We need the charging contact for the mower's nose: one each side of the middle, 80,000 a year, ideally the same part on both sides.

Measure from the outer face of the chassis's nose wall and the mower's mid-plane. The dock's sprung arm enters from the front and presses outwards with 5 N on a face 16 mm from the mid-plane, about 9 mm out from the wall. It arrives a little off line and must be guided in. The wall has two holes for M3 screws, 28 mm from the mid-plane, 6 mm above and below the arm's height. A lamp rim reaches to 15 mm from the mid-plane. The shell moves in front, so stay within 30 mm of the wall.

Current is 3 A at up to 21 V. The contact stands in rain and wet grass all season, and is wiped at every docking.

The dock brings the spring, so this side should be a stiff, wipeable blade. I stamp it from 1.5 mm phosphor bronze and nickel-plate it against weather.

It is an angle. The arm stands out from the wall, 12 mm high, which allows for docking slightly high or low. From 13 mm out, its last 9 mm lean 30° away from the mid-plane, so the two blades form a funnel for the dock's arms. The tip ends 21 mm from the wall, inside the 30 mm allowed.

The 5 N push bends the blade with only 5 × 9 / 4.5 mm³ = 10 MPa, and 3 A through 18 mm² is no load at all.

The base widens to 20 mm to hold both screws in 3.2 mm holes. The bend stays at 12 mm width, with an inside radius of 4.5 mm, three times the thickness. The shape is symmetrical in height, so turning it over serves the other side.

CAD program (FreeCAD, mm):

```python
"""Contact. A nickel-plated blade for the dock's sprung arms. Its base lies on z = 0, the wall's outer face, and runs along +x from the bend, away from the mid-plane.
x = 0 is the face that the dock's arm presses, 16 mm from the mid-plane; y is the height, from the middle of the arm."""

import math
import FreeCAD as App
import Part
from FreeCAD import Vector

SMALL_CLEAR = 3.2
CONTACT_SCREWS = [(28, -6), (28, 6)]
CONTACT_THICK, CONTACT_BEND, CONTACT_Y, CONTACT_BASE, CONTACT_NECK, CONTACT_ARM, CONTACT_FLARE, CONTACT_HIGH = 1.5, 4.5, 16, 16.5, 7, 13, (9, 30), (20, 12)


def polar(center, radius, degrees):
    """The point at that radius and angle about center, in the XZ plane."""
    a = math.radians(degrees)
    return center + Vector(radius * math.cos(a), 0, radius * math.sin(a))


def line(a, b):
    return Part.LineSegment(a, b).toShape()


def arc(center, radius, start, end):
    return Part.Arc(*[polar(center, radius, a) for a in (start, (start + end) / 2, end)]).toShape()


t, (base_high, arm_high), (flare, angle) = CONTACT_THICK, CONTACT_HIGH, CONTACT_FLARE
y = -arm_high / 2
inner, outer = CONTACT_BEND, CONTACT_BEND + t
tip = Vector(flare * math.sin(math.radians(angle)) + t / 2, y, CONTACT_ARM + flare * math.cos(math.radians(angle)))

# Centres of the bend at the base and of the bend at the flare
low = Vector(outer, y, outer)
high = Vector(outer, y, CONTACT_ARM - (CONTACT_BEND + t / 2) * math.tan(math.radians(angle / 2)))
lean = 180 - angle
tip_out, tip_in = polar(tip, t / 2, lean), polar(tip, -t / 2, lean)
end_out, end_in = Vector(CONTACT_BASE, y, 0), Vector(CONTACT_BASE, y, t)

profile = Part.Wire([
    line(end_out, polar(low, outer, 270)),
    arc(low, outer, 270, 180),
    line(polar(low, outer, 180), polar(high, outer, 180)),
    arc(high, outer, 180, lean),
    line(polar(high, outer, lean), tip_out),
    line(tip_out, tip_in),
    line(tip_in, polar(high, inner, lean)),
    arc(high, inner, lean, 180),
    line(polar(high, inner, 180), polar(low, inner, 180)),
    arc(low, inner, 180, 270),
    line(polar(low, inner, 270), end_in),
    line(end_in, end_out),
])
contact = Part.Face(profile).extrude(Vector(0, arm_high, 0))

base = Part.makeBox(CONTACT_BASE - CONTACT_NECK, base_high, t, Vector(CONTACT_NECK, -base_high / 2, 0))
contact = contact.fuse(base).removeSplitter()
for u, v in CONTACT_SCREWS:
    contact = contact.cut(Part.makeCylinder(SMALL_CLEAR / 2, t, Vector(u - CONTACT_Y, v, 0)))

result = contact
Part.show(result)
```
